A drone's battery is strapped onto a flat deck and must neither slide nor rest on screw heads. Design what goes between them; we need 2,000 a year.

From the deck's centre, x right and y forward, the nearest screw heads are at (±11, ±31.1). They are 5.7 mm across and 1.65 mm high; the next ones are at y ±74.5. The deck is 31 mm wide at y 0, where a 15 mm strap goes round its edges, and at least 24 mm wide back to y -63. Behind that it is forked for the battery's lead.

The deck has lightening windows back to y -59.5, and the drawing of those is fixed. Battery and action camera press down with 8 N at full throttle. The part stays on the deck when batteries are changed, many times a day.

Grip and a little give are all that is asked, so this is a foam pad with a self-adhesive back, which stays put when the battery comes off. One stroke of a steel-rule die cuts outline and windows together.

Its thickness comes from the screw heads: 3 mm of foam over 1.65 mm heads leaves 1.35 mm to squash before the battery touches them.

The outline steps round the heads instead of covering them. In front the pad narrows to a tongue between the first pair, and behind it has a notch on each side for the second. Between them it is 30 mm wide, half a millimetre inside the deck's edge where the strap goes round, so the strap doesn't peel it. It runs back to y -62.6 and stops before the fork.

The windows repeat those of the deck. Foam over a hole would have nothing to stick to and would add weight.

The model, in build123d:

```python
"""Battery pad."""

from build123d import *

PAD_OUTLINE = [(7.4, 31, 1), (8, 27.2, 2.8), (15, 26.6, 1.5), (15, -26.6, 1.5), (7.4, -27.4, 3.4), (7.4, -34.7, 3.4), (13, -35, 1.2), (11, -62.6, 2.5)]
CROSS_END_WINDOW = [(0, 6.6, 1.9), (7.6, 22.7, 2), (-7.6, 22.7, 2)]
CROSS_SIDE_WINDOW = [(3.3, 0, 3), (11, -17.5, 1.5), (11, 17.5, 1.5)]
TOP_TAIL_WINDOW = [(2.1, -34.7, 1), (2.1, -47.3, 5), (4.8, -59.5, 1.5), (8.2, -59.5, 1.7), (9.5, -42.3, 1.5)]
PAD_T = 3
SIDES = (1, -1)


def flipped(corners, sx=1, sy=1):
    """The same corners in another quarter, still running the same way round."""
    return [(sx * x, sy * y, r) for x, y, r in corners][:: sx * sy]


def whole(half):
    """A symmetric outline from its right half."""
    return half[::-1] + flipped(half, -1)[::-1]


def rounded(corners):
    """A polygon with a radius of its own at each corner."""
    with BuildSketch(mode=Mode.PRIVATE) as shape:
        Polygon(*[(x, y) for x, y, _ in corners], align=None)
        for x, y, r in corners:
            fillet(shape.vertices().sort_by_distance((x, y, 0))[0], r)
    return shape.sketch


def pairs(windows):
    """Each window on the right and on the left."""
    return [flipped(window, s) for window in windows for s in SIDES]


BATTERY_WINDOWS = [flipped(CROSS_END_WINDOW, 1, s) for s in SIDES] + pairs([CROSS_SIDE_WINDOW, TOP_TAIL_WINDOW])

with BuildPart() as pad:
    extrude(rounded(whole(PAD_OUTLINE)), PAD_T)
    for window in BATTERY_WINDOWS:
        extrude(rounded(window), PAD_T, mode=Mode.SUBTRACT)

result = pad.part
```
